The elbow of a puppet robot hangs from a carbon-fibre tube. This part grips the tube and carries the elbow's mount below it.

- Tube: 12 mm outside. It passes right through and ends 3 mm below the hub's underside, in a socket of the mount.
- Mount: flat on top, with screws coming up at (±7.8, ±7.8) from the tube's axis. They have M3 threads 4 mm long; three of the four places are enough.
- Load: 2.29 N m of twist about the tube, and as much bending from the elbow.
- The tube must not be drilled or crushed here, and its angle is set at assembly.
- Four a year.

The angle is set at assembly and the tube may not be drilled, so I use a slit clamp with one pinch screw. It must hold 2.29 N m at 6 mm radius, 382 N of friction; that is to be tested with the real tube surface.

I mill it from 7075-T6, since the M3 threads are short and one arm has to spring. The bore is 12 mm with 3.5 mm of wall, and the hub is 9 mm thick to give the tube a long grip against bending.

Four lobes reach out to the screw places, which is lighter than a full disc. The 1.5 mm slit runs up through an ear, and an M3 screw crosses it 15.7 mm from the axis: clear on one side, threaded on the other. The lobe on the springing arm stays without a screw, because one there would tie that arm to the mount and spoil the grip.

CAD program (build123d, mm):

```python
"""Tube hub."""

from math import hypot
from build123d import *

SHAFT_D = 8
TUBE_D = 12
TUBE_HUB_T = 9
HUB_SLIT = 1.5
HUB_HOLES = [(-7.8, -7.8), (7.8, -7.8), (7.8, 7.8), (-7.8, 7.8)]  # M3; the last, on the springing arm, stays empty
HUB_LOBE_R, HUB_WALL, HUB_EAR_W, HUB_EAR_TOP, HUB_PINCH = 3.3, 3.5, 9, 19.5, 15.7
LEAD_IN = 0.3
CLEAR = {2: 2.2, 2.5: 2.7, 3: 3.4, 4: 4.5}
UP = (Align.CENTER, Align.CENTER, Align.MIN)


def rims(piece, d):
    """The circular edges of that diameter."""
    return piece.edges().filter_by(GeomType.CIRCLE).filter_by(lambda edge: abs(2 * edge.radius - d) < 1e-6)


def facing(origin, way, x=None):
    """A place whose Z points along way."""
    return Location(Plane(origin=origin, z_dir=way, x_dir=x))


bore = TUBE_D
thick = TUBE_HUB_T
slit = True

with BuildPart() as piece:
    with BuildSketch():
        Circle(bore / 2 + HUB_WALL)
        for turn in (45, -45):
            SlotCenterToCenter(2 * hypot(*HUB_HOLES[0]), 2 * HUB_LOBE_R, rotation=turn)
        with Locations((0, HUB_EAR_TOP / 2)):
            RectangleRounded(HUB_EAR_W, HUB_EAR_TOP, 0.8)
        Rectangle(SHAFT_D + 2 * HUB_WALL, HUB_HOLES[2][1] + HUB_LOBE_R, align=(Align.CENTER, Align.MIN))
    extrude(amount=thick)
    with Locations((0, 0, thick)):
        Hole(bore / 2)
        with Locations(*HUB_HOLES):
            Hole(1.5)
    chamfer(rims(piece, bore), LEAD_IN)
    if slit:
        with Locations((0, HUB_EAR_TOP / 2 + 1, 0)):
            Box(HUB_SLIT, HUB_EAR_TOP, thick, align=UP, mode=Mode.SUBTRACT)
    for side, d in ((-1, CLEAR[3]), (1, 3)):  # pinch screw: clear in the springing arm, tapped in the other
        with Locations(facing((0, HUB_PINCH, thick / 2), (side, 0, 0))):
            Cylinder(d / 2, HUB_EAR_W, align=UP, mode=Mode.SUBTRACT)
    if bore == SHAFT_D:  # only a hub with an 8 mm bore has a set screw, opposite the slit; this one has none
        with Locations(facing((0, 0, thick / 2), (0, -1, 0))):
            Cylinder(1.5, bore, align=UP, mode=Mode.SUBTRACT)

result = piece.part
```
